A robot's 18 kg battery rides on a flat hatch plate, and two straps hold it down. Datum: the plate's top, on the battery's centre line.

The battery is 360 mm wide in the strap's direction and 100 mm high. A strip of solid EPDM rubber, 330 mm long, 30 mm wide and 3 mm thick, goes between strap and battery and should be squeezed by about a fifth. The plate has M6 threads at ±199.5 mm.

The whole pack passes up through an opening that ends at ±215 mm, and on its way out it slides under a bumper, so nothing may rise above 107 mm.

Bumps of 3 g try to lift the battery; sideways allow 1 g. Stops on the plate hold it lengthwise. Damp air. 400 a year.

Height is short: 100 mm of battery and 2.4 mm of squeezed rubber leave less than 5 mm. A strap of 2 mm sheet ends at 104.4 mm. It is cut from 5052, 30 mm wide like the rubber, and folded four times to a hat.

The legs stand 0.5 mm off the battery's sides, so they also hold it sideways. The feet turn outward and end at ±211.5 mm, 3.5 mm inside the opening, with 6.6 mm holes for the M6 screws.

At 3 g the battery lifts with 530 N, or 133 N on each leg. It bears on the strap through two pads near the legs. The feet bend at the screws: 133 N x 18 mm from leg to screw, over the 15.6 mm³ left beside the hole, is about 150 MPa, below the sheet's yield of about 190.

No strap this low squeezes the long strip of solid rubber by a fifth. That takes at least 4 MPa x 0.2 x 9900 mm², or about 8 kN, while 7 N spread along the flat top already bows it by the 0.6 mm. The middle of the strip would stay unsqueezed, with the top at 105 mm or more there. So the strip's designer is asked to replace it, before the strap is made, by two self-adhesive pads of soft closed-cell EPDM sponge, each 20 mm long, 30 mm wide and 3 mm thick, from 158 to 178 mm on either side of the centre line. At about 0.05 MPa they take only 30 N each; the top then bows by less than 1 mm and stays below 105.4 mm, within the 107 mm. The strap is drawn for these pads: its top lies 2.4 mm above the battery, which squeezes them by about a fifth. The model below draws only the strap.

The model, in build123d:

```python
"""Battery strap."""

from build123d import *

def grid(u, v, centre=(0, 0)):
    """The points at +-u and +-v about a centre."""
    return [(centre[0] + a, centre[1] + b) for a in sorted({-u, u}) for b in sorted({-v, v})]


battery = (400, 360, 100)
strap_bolt_y = 199.5
strap_t = 2
pad_t = 3  # two soft sponge pads near the legs, squeezed by a fifth
strap_h = battery[2] + 0.8 * pad_t
CUT = Mode.SUBTRACT
REAR = Plane.YZ  # u = y, v = z


def outline(corners):
    """A face from corners (u, v) or (u, v, radius)."""
    with BuildSketch() as sketch:
        Polygon(*[c[:2] for c in corners], align=None)
        for u, v, *r in corners:
            if r and r[0]:
                fillet(sketch.vertices().sort_by_distance((u, v, 0))[0], r[0])
    return sketch.face()


def slab(plane, corners, height, mode=Mode.ADD):
    extrude(plane * outline(corners), amount=height, dir=plane.z_dir, mode=mode)


def discs(plane, points, d, height, mode=Mode.ADD):
    with BuildSketch(plane) as sketch:
        with Locations(*points):
            Circle(d / 2)
    extrude(sketch.sketch, amount=height, dir=plane.z_dir, mode=mode)


def drill(plane, points, d, depth):
    discs(plane, points, d, -depth, CUT)


def folded_section(points, t, r=None):
    """The section of a sheet that runs through the points and lies to their left, with the inner radius r."""
    r = r or t
    ways = [(Vector(*b) - Vector(*a)).normalized() for a, b in zip(points, points[1:])]
    near, far = [], []
    for point, before, after in zip(points, [ways[0], *ways], [*ways, ways[-1]]):
        mid = (before + after) * (t / (1 + before.dot(after)))
        turn = before.cross(after).Z
        radii = (0, 0) if abs(turn) < 1e-9 else (r + t, r) if turn > 0 else (r, r + t)
        near.append((*point, radii[0]))
        far.append((point[0] - mid.Y, point[1] + mid.X, radii[1]))
    return near + far[::-1]


y, z, end = battery[1] / 2 + 0.5, strap_h, strap_bolt_y + 12
with BuildPart() as part:
    slab(REAR.offset(-15), folded_section([(-end, 0), (-y, 0), (-y, z), (y, z), (y, 0), (end, 0)], strap_t), 30)
    drill(Plane.XY.offset(strap_t), grid(0, strap_bolt_y), 6.6, strap_t)

result = part.part
```
